Closes the motor side of a robot-joint reducer and carries the input shaft's rear bearing. Heights are from the motor face.
- Motor: pilot 70 x 3 mm, four M5 screws on a 90 mm circle at 45° + 90°. It must find its own centre on its shaft.
- Housing: face at 11.5 mm, bore 77 x 3.5 mm; M4 threads on a 95 mm circle at 0° + 72°. Ten more M4 screws pass through at 18° + 36°. All heads (7 x 4 mm) stay below the motor face.
- Bearing 30 x 42 x 7 from 4 mm up, with a seal 35 x 42 x 4 on top. Radial load 490 N, 1,370 N in stops.
- Turning carrier: 65 mm across, bore 44.4 mm, from 11.7 mm up; its screw heads, on a 54.5 mm circle, reach down to 7.7 mm.
- Loose pins on a 72 mm circle end at 15 mm and must not drop.
- Up to 60 °C, water jets, at most 250 g. 1,200 a year.

The 250 g limit rules out steel: about 63 cm³ of metal weighs 170 g in 6061-T6 and 500 g in steel. It is turned from bar, with spigot and bearing seat in one chucking so that the shaft runs true to the housing.

The seat is 41.97 mm, 0.03 mm tight. At 60 °C aluminium outgrows the bearing by 42 × 11.6 × 10⁻⁶ × 40 = 0.02 mm, and some grip remains. A lip of 39.5 mm bore stops the bearing.

A ring-shaped pocket with its floor at 7 mm clears the carrier's screw heads by 0.7 mm. The boss is 46 mm round the bearing and steps down to 43.8 mm round the seal, 0.3 mm a side inside the carrier. The spigot's rim ends at 14.9 mm, just under the loose pins.

The motor recess is 70.03 x 3.2 mm, a sliding fit that lets the motor seat on its flange. Counterbores 4.4 mm deep sink the screw heads, and an O-ring groove seals the housing joint. Black anodising protects the surface.

CAD program (CadQuery, mm):

```python
"""Motor adapter."""

from math import hypot
import cadquery as cq

OUTER_D, HEIGHT = 104, 45.5
EDGE = 0.3
LEAD_IN = 0.5
PILOT_PLAY = 0.01  # comes off each spigot
O_RING_CORD = 1
O_RING_W = 1.6
O_RING_DEPTH = 0.75
LOWER_O_RING = 80
RING_PIN_L = 11.8
DISC_T, SPACER_T = 5.1, 0.3
GEAR_GAP = 2 * DISC_T + SPACER_T + 0.1  # between the two carrier plates
ECCENTRIC_L = 5.9
NECK_W = 0.6
CRANK_L = 2 * ECCENTRIC_L + NECK_W
CARRIER_BORE = 44.4
BEARING_D = 42
BEARING_W = 7
REAR_SEAT_D = BEARING_D - 0.03
WASHER_T = SPACER_T
ADAPTER_H = 11.5
MOTOR_PILOT_H, MOTOR_CIRCLE, MOTOR_SCREW, MOTOR_ANGLE = 3, 90, 5, 45
MOTOR_PILOT_D = 70.03  # 70 G7: the motor centres itself on its shaft before its screws are tightened
MOTOR_PILOT_DEPTH = MOTOR_PILOT_H + 0.2  # the motor seats on its flange
ADAPTER_FLOOR, BOSS_D, BEARING_STOP, BEARING_STOP_D = 7, 46, 0.8, 39.5
COLLAR_D = CARRIER_BORE - 0.6  # above the bearing the boss holds only the input seal, and runs clear inside the rear carrier
SPIGOT_D, SPIGOT_BORE = 77, 68  # its face stops the ring pins
ADAPTER_SCREWS = 5
ADAPTER_HEAD_SEAT = (7.4, 4.4)
MOUNT_HOLES = 10
MOUNT_CIRCLE = 95
MOUNT_CLEAR = 4.5
RECESS_DEPTH = 10.5
BEARING_Z = (HEIGHT - RECESS_DEPTH - BEARING_W, MOTOR_PILOT_DEPTH + BEARING_STOP)  # front, rear
GEAR_Z = BEARING_Z[0] - WASHER_T - CRANK_L / 2  # middle of the cycloid stage
OUTPUT_Z = GEAR_Z + GEAR_GAP / 2
INPUT_SEAL_Z = BEARING_Z[1] + BEARING_W
PIN_Z = OUTPUT_Z - RING_PIN_L
SPIGOT_TOP = PIN_Z - 0.1
ADAPTER_SECTION = [
    (OUTER_D / 2, 0, EDGE), (OUTER_D / 2, ADAPTER_H, EDGE),
    ((SPIGOT_D - PILOT_PLAY) / 2, ADAPTER_H), ((SPIGOT_D - PILOT_PLAY) / 2, SPIGOT_TOP, EDGE),
    (REAR_SEAT_D / 2, SPIGOT_TOP, LEAD_IN), (REAR_SEAT_D / 2, BEARING_Z[1]),
    (BEARING_STOP_D / 2, BEARING_Z[1]), (BEARING_STOP_D / 2, MOTOR_PILOT_DEPTH),
    (MOTOR_PILOT_D / 2, MOTOR_PILOT_DEPTH), (MOTOR_PILOT_D / 2, 0, LEAD_IN)]


def o_ring_groove(bore, z):
    """The groove for an O-ring of that bore, in a face at height z."""
    inside = bore / 2 - (O_RING_W - O_RING_CORD) / 4
    return (
        cq.Workplane("XY", origin=(0, 0, z - O_RING_DEPTH))
        .circle(inside + O_RING_W)
        .circle(inside)
        .extrude(O_RING_DEPTH)
    )


def chamfered(corners):
    """The points of a closed section, with its corners' chamfers cut."""
    points = []
    for k, (r, z, *size) in enumerate(corners):
        if not any(size):
            points.append((r, z))
            continue
        for r1, z1, *_ in (corners[k - 1], corners[(k + 1) % len(corners)]):
            part = size[0] / hypot(r1 - r, z1 - z)
            points.append((r + (r1 - r) * part, z + (z1 - z) * part))
    return points


UNDERSIDE = cq.Plane(origin=(0, 0, 0), xDir=(1, 0, 0), normal=(0, 0, -1))

adapter = (
    cq.Workplane("XZ")
    .polyline(chamfered(ADAPTER_SECTION))
    .close()
    .revolve(360, (0, 0, 0), (0, 1, 0))
)
for floor, boss in ((INPUT_SEAL_Z, COLLAR_D), (ADAPTER_FLOOR, BOSS_D)):  # room for the rear carrier, its screws' heads and grease
    adapter = adapter.cut(
        cq.Workplane("XY", origin=(0, 0, floor))
        .circle(SPIGOT_BORE / 2)
        .circle(boss / 2)
        .extrude(SPIGOT_TOP)
    )
adapter = adapter.cut(o_ring_groove(LOWER_O_RING, ADAPTER_H))
adapter = (
    adapter.copyWorkplane(cq.Workplane(UNDERSIDE))
    .polarArray(MOUNT_CIRCLE / 2, 0, 360, ADAPTER_SCREWS)
    .cboreHole(MOUNT_CLEAR, *ADAPTER_HEAD_SEAT)
    .polarArray(MOUNT_CIRCLE / 2, 180 / MOUNT_HOLES, 360, MOUNT_HOLES)
    .cboreHole(MOUNT_CLEAR, *ADAPTER_HEAD_SEAT)
    .polarArray(MOTOR_CIRCLE / 2, MOTOR_ANGLE, 360, 4)
    .hole(MOTOR_SCREW)
)

result = adapter
```
